- Mounts a twin-eye ultrasonic sensor behind the steel skin of a hospital robot, with its eyes flush with the outside.
- Skin: 1.52 mm, flat here, with two 16.5 mm holes 25 mm apart. No screw may show outside.
- Sensor eyes: 16 mm across, 25 mm apart, standing 12 mm out from their circuit board.
- Board: 46 × 21 × 1.6 mm, with 2.4 mm holes at (20.5, 7.5) and (−20.5, −7.5) from the middle of the eyes, seen from the front. The plug is on its back.
- The sensor weighs about 10 g and must be replaceable.
- Room temperature; 840 a year.

Eyes 12 mm long behind a 1.52 mm skin leave 10.48 mm between skin and board, so that is the block's thickness. The board then stops on its back with the eyes flush.

The block is 50 × 24 mm, a little larger than the board, and is bonded to the inside of the skin. Nothing shows outside. Two 16.5 mm bores line up with the skin's holes and leave 3.75 mm of wall above and below.

It is printed flat in PETG, turned over from the model so that the skin's side lies on the bed. All openings run straight through, so no support is needed, and the flat first layer makes a good bonding face. Bonded by its other face, the block would have its screw holes in the wrong corners.

Two 1.9 mm pilot holes take 2.2 mm tapping screws. These enter 4.9 mm past the board, enough for a 10 g sensor, and it comes out without breaking the bond.

The model, in build123d:

```python
"""Sonar holder, seen from outside the skin: the board bears on z = 0, and the top face is bonded to the skin."""

import math
from build123d import *

T_COVER = 1.52


def four(x, y):
    return [(x, y), (x, -y), (-x, -y), (-x, y)]


def opposite(points):
    """The points, then their twins half a turn round the middle."""
    return [*points, *[(-x, -y) for x, y in points]]


EYE_D, EYE_PITCH = 16, 25
EYE_L = 12
SONAR_SCREWS = [(20.5, 7.5), (-20.5, -7.5)]
SONAR_PILOT = 1.9
HOLDER = (50, 24, EYE_L - T_COVER)


def outline(*corners):
    """A flat face through corners (x, y) or (x, y, radius)."""
    if sum(a[0] * b[1] - a[1] * b[0] for a, b in zip(corners, corners[1:] + corners[:1])) < 0:
        corners = corners[::-1]
    points, turns, edges = [Vector(*c[:2]) for c in corners], [], []
    for k, here in enumerate(points):
        back, on = (points[k - 1] - here).normalized(), (points[(k + 1) % len(points)] - here).normalized()
        radius, half = (*corners[k], 0)[2], math.radians(back.get_angle(on)) / 2
        reach = radius / math.tan(half)
        turns.append((here + back * reach, here + (back + on).normalized() * radius * (1 / math.sin(half) - 1) if radius else None, here + on * reach))
    for before, (start, middle, end) in zip(turns[-1:] + turns, turns):
        if (start - before[2]).length > 1e-6:
            edges.append(Edge.make_line(before[2], start))
        if middle is not None:
            edges.append(Edge.make_three_point_arc(start, middle, end))
    return Face(Wire(edges))


def holes(points, d, depth=None, on=Location()):
    with Locations(*[on * Pos(*p) for p in points]):
        Hole(d / 2, depth)


EYES = opposite([(EYE_PITCH / 2, 0)])


def panel(length, width, r=0):
    return outline(*[(x, y, r) for x, y in four(length / 2, width / 2)])


with BuildPart() as holder:
    extrude(panel(*HOLDER[:2], 3), HOLDER[2])
    holes(EYES, EYE_D + 0.5)
    holes(SONAR_SCREWS, SONAR_PILOT)

result = holder.part
```
